Friction holds the eye spacing of a binocular microscope. It comes from a stiff wave spring around a hollow pivot, and this part sets and keeps the spring's compression.

- Pivot: M15 x 0.5 external thread, from 0.5 to 3 mm above the compressed spring. Its 12.5 mm bore carries light and must stay open.
- Spring: a ring from 15.7 to 19.5 mm in diameter. It is 1.2 mm high when free and gives 185 N at 0.95 mm.
- Room: 19.8 mm in diameter, limited by a screw boss on the housing's wall, and 4 mm high above the spring, where a glass prism begins.
- Access: only from above, down a chamber about 35 mm deep. No spanner fits in from the side.
- The housing under the spring swings 40.5°.
- No bright surfaces near the light.
- 20,000 a year; indoor use.

From free to 185 N the spring closes by only 0.25 mm. On the 0.5 mm pitch that is half a turn, which can still be set by hand; a 1 mm pitch would leave a quarter turn.

The nut is a plain ring, 19.5 mm across, so its flat face covers the whole width of the spring. It clears the screw boss by just over 0.1 mm. It is 3 mm high and ends level with the pivot, about 1 mm below the prism. That height gives some four turns of engaged thread, ample for 185 N.

The thread alone would not keep the setting. Each swing of the housing drags at the nut through the spring, and a slip of 40.5° would let out 0.06 mm, over a fifth of the compression. So threadlocker goes on the bare threads before the nut is screwed on, and cures once the friction is set.

Flats for a spanner would be useless at the bottom of the chamber. Instead a slot 2.5 mm wide and 1.2 mm deep crosses the top face on both sides of the bore. A tubular key, no wider than the nut, reaches it from above, and 1.8 mm of metal remains below.

Brass tube already has the hole, so each nut is tapped, chamfered and parted off, then slotted. Matt black paint keeps it from reflecting light into the prisms.

The model, in build123d:

```python
"""Pivot nut."""

from build123d import *

DOWN = (Align.CENTER, Align.CENTER, Align.MAX)
NUT_M = 15
NUT_D = 19.5
NUT_H = 3
NUT_SLOT = (2.5, 1.2)


def profile(*points):
    """A lathe profile of (r, z); a third number breaks that corner by so much."""
    out = []
    for before, p, after in zip((points[-1], *points), points, (*points[1:], points[0])):
        here = Vector(*p[:2])
        out += [tuple(here + (Vector(*q[:2]) - here).normalized() * p[2])[:2] for q in (before, after)] if len(p) > 2 else [p]
    return out


PIVOT_NUT = profile((NUT_M / 2, 0), (NUT_D / 2, 0), (NUT_D / 2, NUT_H, 0.3), (NUT_M / 2, NUT_H))


def turn(points, mode=Mode.ADD):
    """Revolves a profile of (r, z) in the part in hand."""
    with BuildSketch(Plane.XZ) as section:
        Polygon(*points, align=None)
    revolve(section.sketch, Axis.Z, mode=mode)


with BuildPart() as ring_nut:
    turn(PIVOT_NUT)
    with Locations((0, 0, NUT_H)):
        Box(NUT_D + 1, *NUT_SLOT, align=DOWN, mode=Mode.SUBTRACT)

result = ring_nut.part
```
